A camping chair stands on four vertical round tubes, 25.1 mm over their coating, with sawn ends 4.5 mm above the ground. Each needs a foot that grips on grass, sand and hard floors and doesn't pull off in mud. A steel washer, 25 mm across and 1.5 mm thick with a 6.4 mm hole, lies under the tube's end, inside the foot. When the sitter tips back, two legs carry everything, 665 N each. The feet see sun, rain and grit, and are pushed on by hand at the end of assembly. With four to a chair, 240,000 are needed a year.

Grip on the floor and on the tube both call for a soft, stretchy material, so the foot is a cup moulded in TPE.

The bore is 24.4 mm, 0.7 mm under the coated tube. Two rings stand another 0.3 mm into it to hold against mud. The material stretches enough to strip them off the core. A 0.8 mm lead-in starts the tube.

The floor is 3 mm thick, which with the washer sets the tube's end at 4.5 mm. The washer spreads 665 N over 459 mm², or 1.4 MPa. The bare end of a tube with a 1.5 mm wall would press with 6 MPa and cut its way through.

The cup is 19 mm high and holds 14.5 mm of tube. Outside it is 29.5 mm at the mouth with 1 degree of draft, so the wall stays between 2.3 and 2.6 mm. The ground edge is rounded by 1.5 mm.

CAD program (CadQuery, mm):

```python
"""Foot. Mouth down, as moulded."""

import cadquery as cq

TUBE = 25
FOOT_D, FOOT_H, FOOT_FLOOR = 29.5, 19, 3
FOOT_LEAD = 0.8
FOOT_RINGS, RING_H = (4, 10), 0.3  # grip rings in the foot's bore
SOFT_GRIP = 0.6  # the bore's diameter is this much under the bare tube's

bore = cq.Workplane("XY").circle((TUBE - SOFT_GRIP) / 2).extrude(FOOT_H - FOOT_FLOOR)  # on 25 mm tube

rings = (
    cq.Workplane("XZ")
    .pushPoints([((TUBE - SOFT_GRIP) / 2 + 2 * RING_H, z) for z in FOOT_RINGS])
    .circle(3 * RING_H)
    .revolve(360, (0, 0, 0), (0, 1, 0))
)

foot = (
    cq.Workplane("XY")
    .circle(FOOT_D / 2)
    .extrude(FOOT_H, taper=1)
    .faces(">Z")
    .edges()
    .fillet(1.5)
    .cut(bore)
    .faces("<Z")
    .edges(cq.selectors.RadiusNthSelector(0))
    .chamfer(FOOT_LEAD)
    .union(rings)
)

result = foot
```
